The lower half of a palm-size quadcopter holds motors, battery and board, and lands on the floor. Millimetres from its centre on the floor, x to the nose, y left.
- Four motors, 6.0 diameter, 15 long, upright at (±20, ±20), tops at z 20.2. Two 0.45 leads leave each underside for the board.
- Board underside at 13.4. Screws 1.2 x 6, heads 2.3, enter from below at (±14.3, ±14.3). Locating hole 1.6 at (10.5, 12.9), slot at (-10.5, -12.9).
- Battery 27 x 17.5 x 6.8, with 3 of foam above and below.
- Cover, meeting at 14.8: X outline, waist 15.1 at nose and tail (radius 30), 13.6 at the flanks (radius 23.4); lips 3.4 wide, 1.0 high, reach 6.4 outward of each motor axis. A step inside its rim, 0.4 in and 0.5 high, takes a tongue. Its nose has an arched opening, 7 wide and up to z 19.5, which this part shuts.
- Its rib over the slot ends at 15.6; no closing backward.
- Tail jack, switch at -y.
- Two mould slides at most; 200,000 a year.

The cover's lips reach 6.4 mm from the motor axis and must snap in, so something has to spring. I mould the shell in PP, with a 0.75 mm wall, and give each pod a latch loop whose inner face is at 6.0 mm.

Each motor stands on ledges over a two-pronged foot. Its bore is 6.2 mm, and three crush ribs close it to 5.8 so that the can sits tight. A duct on the inner side, 1.4 mm wide at its foot, takes the two leads up.

Bosses at 13.4 mm carry the board, with the screw heads sunk beneath. Fences 18 mm apart guide the battery. The pin in the board's hole rises to 18.6 mm, so a cover put on backward lands its rib there and stays 3 mm open.

Every opening runs out upward or downward, with 3 degrees where the mould halves shut on each other, so no slide is needed. The gate sits in a 0.6 mm well under the bay, clear of the floor.

The part in CadQuery (millimetres):

```python
"""Lower shell."""

from math import cos, radians, sin, sqrt, tan
import cadquery as cq

PITCH = 40                                  # motor to motor
ARM = PITCH / sqrt(2)                       # centre to motor
ARM_ANGLES = (-45, 45, 135, 225)
SEAM = 14.8
TRAY_WALL = 0.75
DRAFT, SHUT_OFF = 1, 3                      # on the pieces, and where one mould half slides onto the other
BODY_REACH = 26                             # the arms end inside the pods
END_WAIST, END_R = 15.1, 30                 # hollow nose and tail, in plan
SIDE_WAIST, SIDE_R = 13.6, 23.4             # hollow flanks, in plan
LAP_AT, LAP_HIGH, LAP_PLAY, LAP_REACH = 0.4, 0.4, 0.1, 22.5
TONGUE_IN, TONGUE_ROOT = 0.88, 1.7          # the lap's tongue runs out into the leaning wall
CROWN = 26.3
POD_R, POD_TOP = 5.1, 20.2
LIP_H = 1.0
BROW_W = 10
NOSE_Z = 16.0
NOSE_STEPS = ((5.5, 16.1), (4.8, 16.9), (4.1, 17.7))        # radius, front face
BLANK_R, BLANK_X = 3.4, 17.5
NOTCH_W = 4.4
PORT_W = 4.6
BELLY_Z, BELLY_R, ARM_Z, ARM_R = 9.0, 17, 11.7, 22.5
BELLY_LEAN, BELLY_EDGE, BELLY_BLEND = 6, 1.3, 6
BAY_Z, BAY_TOP, BAY_W, BAY_FRONT, BAY_INSET = 0, 13.6, 25.6, 14.6, 0.5
BAY_CORNER, BAY_EDGE, BAY_DRAFT = 1.2, 0.5, 0.7
WELL_R, WELL_DEEP, WELL_RAMP = 1, 0.6, 1.5  # a well in the bay's floor keeps the gate's vestige off the table
BAND_X, BAND_W, BAND_DEEP = -1.1, 4.6, 0.4
ARCH_W, ARCH_TOP = 3.8, 3.0
VENTS, VENT_PITCH, VENT_W = 4, 3.6, 2.0     # in the tail of the bay
RING_Z, CUP_R, CUP_Z, CUP_BORE = 12.6, 4.0, 3.8, 3.1
FLARE_Z, FLARE_BLEND = 9.0, 4               # the cup flows out into the ring
PRONG_R, PRONG_W, PRONG_KNEE = 3.0, 3.3, 2.6
SLIT_W, SLIT_TOP = 1.6, 5.9
GRIPS, GRIP_W, GRIP_L, GRIP_BITE = 3, 0.7, 2.8, 0.1           # crush ribs
DUCT_W, DUCT_R = 1.4, 3.95                  # way for the motor leads
LOOP_IN, LOOP_T, LOOP_W, LOOP_GAP, LOOP_HEEL = 6.0, 0.9, 6.8, 3.8, 1.4
LOOP_Z, LUG_TOP, LOOP_TOP, LATCH_PLAY, LOOP_LEAD = 11.4, 12.6, 17.0, 0.2, 0.6
FENCE_L, FENCE_TOP, CELL_PLAY, RIB, WEB_BACK = 16, 8.5, 0.25, 0.7, 0.9      # flat fences beside the cell
PIN_AT = (10.5, 12.9)
PIN_D = 1.5
PIN_TOP, KEY_TOP = 15.4, 18.6               # one pin is tall: a rib of the top shell lands on it if that is turned round
SCREW_AT = 14.3
SCREW_SEAT = 12.2
CLEAR_D = 1.5
SINK_D = 2.7
MOTOR_D = 6
MOTOR_L = 15
MOTOR_Z = POD_TOP - MOTOR_L
BOARD_Z = 13.4
BOARD_T = 0.8
BOARD_TOP = BOARD_Z + BOARD_T
SWITCH_L = 6.7
CELL_W = 17.5


def lean(height, angle=DRAFT):
    return height * tan(radians(angle))


def on_arm(angle, out, across, z):
    """A point given along and across the arm at that angle."""
    c, s = cos(radians(angle)), sin(radians(angle))
    return out * c - across * s, out * s + across * c, z


def place(point, angle=0):
    """A location at that point, turned about Z."""
    return cq.Location(point, (0, 0, 1), angle)


def copies(part, places):
    """The part, once at each of the places."""
    return cq.Workplane().newObject([part.val().moved(spot) for spot in places])


PODS = [place(on_arm(a, ARM, 0, 0), a) for a in ARM_ANGLES]         # each with +X pointing outward
POD_CENTRES = [on_arm(a, ARM, 0, 0) for a in ARM_ANGLES]
SCREWS = [(sx * SCREW_AT, sy * SCREW_AT) for sx, sy in ((1, -1), (1, 1), (-1, 1), (-1, -1))]
PINS = [(side * PIN_AT[0], side * PIN_AT[1]) for side in (1, -1)]
SIDES = ((0, END_WAIST, END_R), (90, SIDE_WAIST, SIDE_R), (180, END_WAIST, END_R), (270, SIDE_WAIST, SIDE_R))


def outline(*corners):
    """A closed polygon as a sketch."""
    return cq.Sketch().polygon([*corners, corners[0]])


def spun(profile, arc=360):
    """A solid of revolution about Z from a sketch of (radius, z); a part turn is centred on +X."""
    part = cq.Workplane("XZ").placeSketch(profile).revolve(arc, (0, 0, 0), (0, 1, 0))
    return part.rotate((0, 0, 0), (0, 0, 1), -arc / 2) if arc < 360 else part


def turned(*corners, arc=360):
    """A solid of revolution about Z from (radius, z) corners; a part turn is centred on +X."""
    return spun(outline(*corners), arc)


def block(x0, x1, width, z0, z1, draft=0):
    """A bar along X, centred on y = 0, of these sizes at z0 and drafted toward z1."""
    return cq.Workplane(origin=((x0 + x1) / 2, 0, z0)).rect(abs(x1 - x0), width).extrude(z1 - z0, taper=draft)


def arch(x0, x1, width, z0, top, corner, draft=DRAFT):
    """A gate along X that is open downward, with round upper corners."""
    half = width / 2
    foot = half + lean(top - z0, draft)
    gate = outline((-foot, z0), (foot, z0), (half, top), (-half, top)).vertices(">Y").fillet(corner)
    return cq.Workplane("YZ", origin=(x0, 0, 0)).placeSketch(gate).extrude(x1 - x0)


def vent(x0, x1, width, z0, top, corner):
    """An arch through a wall; its sides and ends lean enough for the mould halves to shut on them."""
    return arch(x0, x1, width, z0, top, corner, SHUT_OFF).intersect(block(x0, x1, PITCH, z0, top + 0.5, SHUT_OFF))


def plan(inset, reach):
    """The X of the body at the seam, so far inside the skin."""
    s = cq.Sketch().circle(reach)
    for angle, waist, radius in SIDES:
        s = s.push([place(on_arm(angle, waist + radius, 0, 0), angle)]).circle(radius + inset, mode="s").reset()
    return s


def nose(radius, front):
    """One step of the round boss on the nose."""
    return (
        cq.Workplane("YZ", origin=(END_WAIST - 2, 0, (SEAM + NOSE_Z) / 2))
        .slot2D(NOSE_Z - SEAM + 2 * radius, 2 * radius, 90)
        .extrude(front - END_WAIST + 2)
    )


def lap(play, inner, z0, z1):
    """The step of the seam, in to that inset; it is broken at the nose, the port and the flanks' middles."""
    base = cq.Workplane(origin=(0, 0, z0))
    gap = SWITCH_L + 2 + 4 * play
    return (
        base.placeSketch(plan(LAP_AT + play, LAP_REACH - 2 * play)).extrude(z1 - z0)
        .cut(cq.Workplane(origin=(0, 0, z0)).placeSketch(plan(inner, BODY_REACH)).extrude(z1 - z0))
        .cut(block(-PITCH / 2, PITCH / 2, BROW_W + 2 + 4 * play, z0, z1))
        .cut(block(-gap / 2, gap / 2, PITCH, z0, z1))
    )


def belly(inset, z1):
    """The X tray, so far inside the skin: deep in the middle, rising to the pods."""
    reach, back = BODY_REACH - inset / 2, 0.3 * inset
    profile = (
        outline((0, BELLY_Z + inset), (BELLY_R - back, BELLY_Z + inset), (ARM_R - back, ARM_Z + inset),
                (reach, ARM_Z + inset), (reach, z1), (0, z1))
        .vertices(cq.selectors.BoxSelector((1, 0, -1), (reach - 1, z1 + 1, 1)))
        .fillet(BELLY_BLEND)
    )
    body = spun(profile)
    for angle, waist, radius in SIDES:
        scoop = turned((0, 0), (radius + inset + lean(SEAM, BELLY_LEAN), 0),
                       (radius + inset - lean(2, BELLY_LEAN), SEAM + 2), (0, SEAM + 2))
        body = body.cut(copies(scoop, [place(on_arm(angle, waist + radius, 0, 0), angle)]))
    # the lower edges of the hollow sides
    return (
        body.faces("%CONE").filter(lambda f: f.normalAt().z > -0.5)
        .edges().filter(lambda e: e.BoundingBox().zmax < SEAM - 1)
        .fillet(max(BELLY_EDGE - inset, 0.4))
    )


def bay(inset):
    """The battery bay, so far inside the skin; its tail follows the hollow of the body, and a band runs down each side."""
    profile = (
        cq.Sketch()
        .push([(BAY_FRONT - inset - PITCH / 2, 0)]).rect(PITCH, BAY_W - 2 * inset).reset()
        .push([place((-END_WAIST - END_R, 0, 0), 180)]).circle(END_R + BAY_INSET + inset, mode="s").reset()
        .vertices().fillet(max(BAY_CORNER - inset, 0.6))
    )
    floor_z = BAY_Z + inset
    well = turned((0, floor_z), (WELL_R + WELL_RAMP + inset / 4, floor_z),
                  (WELL_R + inset / 4, floor_z + WELL_DEEP), (0, floor_z + WELL_DEEP))
    floor = BAY_W / 2 - lean(BAY_TOP + 1) - BAND_DEEP - inset
    band = block(floor, BAY_W, BAND_W + 0.3 + 2 * inset, -1, BAY_TOP + 1, DRAFT)
    return (
        cq.Workplane(origin=(0, 0, BAY_TOP)).placeSketch(profile)
        .extrude(-(BAY_TOP - BAY_Z - inset), taper=BAY_DRAFT)
        .faces("<Z").edges().fillet(0.3 if inset else BAY_EDGE)
        .cut(well)
        .cut(copies(band, [place((BAND_X, 0, 0), a) for a in (90, -90)]))
    )


def cup():
    """The outside of one motor cup, with the duct for the leads and the latch loop on its two lugs."""
    profile = (
        outline((0, MOTOR_Z), (CUP_BORE, MOTOR_Z), (CUP_BORE + lean(MOTOR_Z - CUP_Z), CUP_Z), (CUP_R, CUP_Z),
                (CUP_R + lean(FLARE_Z - CUP_Z), FLARE_Z), (POD_R - lean(SEAM - RING_Z), RING_Z), (POD_R, SEAM), (0, SEAM))
        .vertices(cq.selectors.BoxSelector((1, MOTOR_Z + 1, -1), (POD_R + 1, SEAM - 1, 1)))
        .fillet(FLARE_BLEND)
    )
    duct = (
        block(-DUCT_R - TRAY_WALL - 0.1, -CUP_BORE + 0.5, DUCT_W + 2 * TRAY_WALL + 0.2, ARM_Z + 1, MOTOR_Z, DRAFT)
        .edges().filter(lambda e: e.Length() > 5).edges("<X").fillet(1)
    )
    out = LOOP_IN + LOOP_T
    leg = (
        outline((CUP_R - 0.5, LOOP_Z), (out - 0.02, LOOP_Z), (out + 0.04, SEAM), (out, LOOP_TOP),
                (LOOP_IN + LOOP_LEAD, LOOP_TOP), (LOOP_IN + 0.03, LOOP_TOP - 0.7), (LOOP_IN - 0.03, LUG_TOP),
                (POD_R + 0.2, LUG_TOP), (POD_R + 0.15, SEAM), (CUP_R - 0.5, SEAM))
        .vertices(cq.selectors.NearestToPointSelector((out - 0.02, LOOP_Z, 0)))
        .fillet(LOOP_HEEL)
    )
    half = LOOP_W / 2
    face = (
        outline((-half + 0.06, LOOP_Z - 1), (half - 0.06, LOOP_Z - 1), (half, SEAM), (half - 0.05, LOOP_TOP + 0.05),
                (-half + 0.05, LOOP_TOP + 0.05), (-half, SEAM))
        .vertices(">Y").fillet(0.8)
    )
    loop = (
        spun(leg, 160)
        .intersect(cq.Workplane("YZ").placeSketch(face).extrude(out + 1))
        .cut(loop_window())
    )
    return spun(profile).union(duct).union(loop)


def loop_window():
    """The opening of the latch loop, in which the top shell's lip catches."""
    return arch(0, LOOP_IN + LOOP_T + 1, LOOP_GAP, LOOP_Z - 1, SEAM + LIP_H + LATCH_PLAY, 0.15, SHUT_OFF)


def prong():
    """A foot under the cup; its top is the ledge that the motor stands on."""
    inner = PRONG_R - 1.05
    half = PRONG_W / 2
    face = (
        outline((-half + lean(MOTOR_Z), 0), (half - lean(MOTOR_Z), 0), (half, MOTOR_Z), (-half, MOTOR_Z))
        .vertices("<Y").fillet(1)
    )
    # the inner corners give way to the leads
    wedge = (
        cq.Workplane(origin=(0, 0, MOTOR_Z))
        .polyline([(0.9, 0), (POD_R, 0.9 - POD_R), (POD_R, POD_R - 0.9)]).close()
        .extrude(-MOTOR_Z - 1, taper=0.6)
    )
    return (
        turned((inner + lean(MOTOR_Z, 0.7), 0), (PRONG_R - lean(PRONG_KNEE), 0), (PRONG_R, PRONG_KNEE),
               (CUP_R - 0.15, CUP_Z + 0.1), (CUP_R - 0.15, MOTOR_Z), (inner, MOTOR_Z), arc=120)
        .intersect(cq.Workplane("YZ").placeSketch(face).extrude(POD_R))
        .intersect(wedge)
    )


def cup_room():
    """The inside of one cup: a funnel into a bore with three crush ribs, and the duct."""
    wide, throat, brim = POD_R - TRAY_WALL, FLARE_Z + 0.2, RING_Z + 0.3
    crest, back = MOTOR_D / 2 - GRIP_BITE, CUP_BORE + 0.3
    grip = (
        cq.Workplane("XZ")
        .polyline([(crest, 0), (back, 0), (back, throat + 0.3), (crest, MOTOR_Z + GRIP_L)]).close()
        .extrude(GRIP_W, both=True)
        .intersect(block(0, POD_R, GRIP_W, MOTOR_Z - 1, RING_Z, 0.7))
    )
    return (
        turned((0, MOTOR_Z), (CUP_BORE, MOTOR_Z), (CUP_BORE + lean(throat - MOTOR_Z, 0.6), throat),
               (wide - lean(SEAM - brim), brim), (wide + lean(1), SEAM + 1), (0, SEAM + 1))
        .union(block(-DUCT_R - 0.1, -CUP_BORE + 0.7, DUCT_W + 0.2, SEAM + 1, MOTOR_Z, 0.5))
        .cut(copies(grip, [place((0, 0, 0), i * 360 / GRIPS) for i in range(GRIPS)]))
    )


def lower_skin():
    radius = NOSE_STEPS[-1][0]
    chin = nose(radius, BLANK_X + 1).intersect(block(0, BLANK_X, PITCH, SEAM, BELLY_Z, DRAFT))
    return (
        belly(0, SEAM)
        .union(bay(0))
        .union(chin)
        .union(copies(cup(), PODS))
        .union(copies(prong(), [place(c, a) for c in POD_CENTRES for a in (90, -90)]))
    )


def lower_rim():
    """What reaches above the seam: the tongue of the lap, the blank that shuts the nose, and the ends of the board's pins."""
    blank = arch(BLANK_X - TRAY_WALL - 1, BLANK_X + 1, 2 * BLANK_R - 0.1, SEAM, NOSE_Z + BLANK_R, BLANK_R - 0.1)
    return (
        lap(LAP_PLAY, TONGUE_IN, SEAM - TONGUE_ROOT, SEAM + LAP_HIGH)
        .union(blank.intersect(block(BLANK_X - TRAY_WALL - 0.1, BLANK_X, PITCH, SEAM, CROWN, 0.7)))
        .union(board_pins().intersect(block(-PITCH, PITCH, 2 * PITCH, SEAM, CROWN)))
    )


def fence():
    """A flat wall along one side of the cell, with a lead-in; two ribs tie its ends to the wall of the bay."""
    face, spread = CELL_W / 2 + CELL_PLAY, lean(FENCE_TOP - BAY_Z, 0.6)
    return (
        block(face - spread, BAY_W, FENCE_L, BAY_Z, FENCE_TOP, 0.6)
        .faces(">Z").edges("<X").chamfer(0.35)
        .cut(block(face + RIB, PITCH, FENCE_L - 2 * RIB - 2 * spread, FENCE_TOP, BAY_Z, 0.6))
    )


def pin(top):
    """A pin for the board, with a pointed end; a lug ties it to the flank."""
    r = PIN_D / 2
    return (
        turned((0, BELLY_Z), (r + lean(BOARD_Z - BELLY_Z, 0.6), BELLY_Z), (r - lean(top - BOARD_Z, 0.6), top - 0.4),
               (r - 0.3, top), (0, top))
        .union(block(0, 3, PIN_D - 0.2, BELLY_Z, BOARD_Z - 0.4, DRAFT))
    )


def board_pins():
    pins = cq.Workplane()
    for spot, angle, top in zip(PINS, (90, -90), (KEY_TOP, PIN_TOP)):
        pins = pins.union(copies(pin(top), [place((*spot, 0), angle)]))
    return pins


def lower_room():
    boss = SINK_D / 2 + TRAY_WALL       # screw bosses, each tied to both walls by a web; they carry the board
    post = turned((0, BELLY_Z), (boss + lean(BOARD_Z - BELLY_Z), BELLY_Z), (boss, BOARD_Z), (0, BOARD_Z))
    web = block(-WEB_BACK, boss - 0.3, 9, BELLY_Z, BOARD_Z, DRAFT)
    posts = [place((x, y, 0), a) for (x, y), a in zip(SCREWS, ARM_ANGLES)]
    notch = block(SIDE_WAIST - 2, SIDE_WAIST + 0.5, NOTCH_W + 0.25, SEAM + 1, BOARD_TOP, SHUT_OFF)
    port = block(END_WAIST - 2, END_WAIST + 0.5, PORT_W + 0.2, SEAM + 1, BOARD_TOP - 0.2, SHUT_OFF)
    return (
        belly(TRAY_WALL, SEAM + 1)
        .cut(copies(post, posts))
        .cut(copies(web, posts))
        .union(bay(TRAY_WALL))
        .union(nose(NOSE_STEPS[-1][0] - TRAY_WALL, BLANK_X - TRAY_WALL - 0.1))
        .union(copies(cup_room(), PODS))
        .union(notch.rotate((0, 0, 0), (0, 0, 1), -90))
        .union(port.rotate((0, 0, 0), (0, 0, 1), 180))
        .cut(copies(fence(), [place((0, 0, 0), a) for a in (90, 270)]))
        .cut(board_pins())
        .cut(block(-PITCH, PITCH, 2 * PITCH, SEAM, CROWN))
    )


def lower_openings():
    """Vents, slits and screw seats: all are open downward."""
    knee = PRONG_R + lean(MOTOR_Z, 0.55)
    slit = arch(1, POD_R, SLIT_W, 1, SLIT_TOP, 0.2).cut(
        turned((0, 0), (PRONG_R, 0), (knee, MOTOR_Z), (knee + lean(1, SHUT_OFF), MOTOR_Z + 1), (0, MOTOR_Z + 1)))
    tail_vent = vent(END_WAIST - 2.4, END_WAIST + 2, VENT_W, -1, ARCH_TOP, VENT_W / 2 - 0.1)
    side_vent = vent(BAY_W / 2 - BAND_DEEP - TRAY_WALL - 0.5, BAY_W / 2 + 1, ARCH_W, -1, ARCH_TOP, 1)
    cup_vent = vent(CUP_BORE - 0.45, POD_R, SLIT_W, CUP_Z - 1, MOTOR_Z + 0.3, 0.2)
    duct = block(-POD_R, -CUP_BORE + 0.3, DUCT_W - 0.2, CUP_Z - 1, MOTOR_Z)
    seat = turned((0, BELLY_Z - 1), (SINK_D / 2 + lean(4, 0.5), BELLY_Z - 1), (SINK_D / 2, SCREW_SEAT),
                  (CLEAR_D / 2, SCREW_SEAT), (CLEAR_D / 2, BOARD_Z), (0, BOARD_Z))
    return (
        cq.Workplane()
        .union(copies(tail_vent, [place((0, (i - (VENTS - 1) / 2) * VENT_PITCH, 0), 180) for i in range(VENTS)]))
        .union(copies(side_vent, [place((BAND_X, 0, 0), a) for a in (90, -90)]))
        .union(copies(slit, [place(c, a) for c in POD_CENTRES for a in (90, -90)]))
        .union(copies(cup_vent, [place(c, a) for c in POD_CENTRES for a in (0, 180)]))
        .union(copies(duct, PODS))
        .union(copies(seat, [place((x, y, 0)) for x, y in SCREWS]))
    )


result = lower_skin().cut(lower_room()).cut(lower_openings()).union(lower_rim())
```
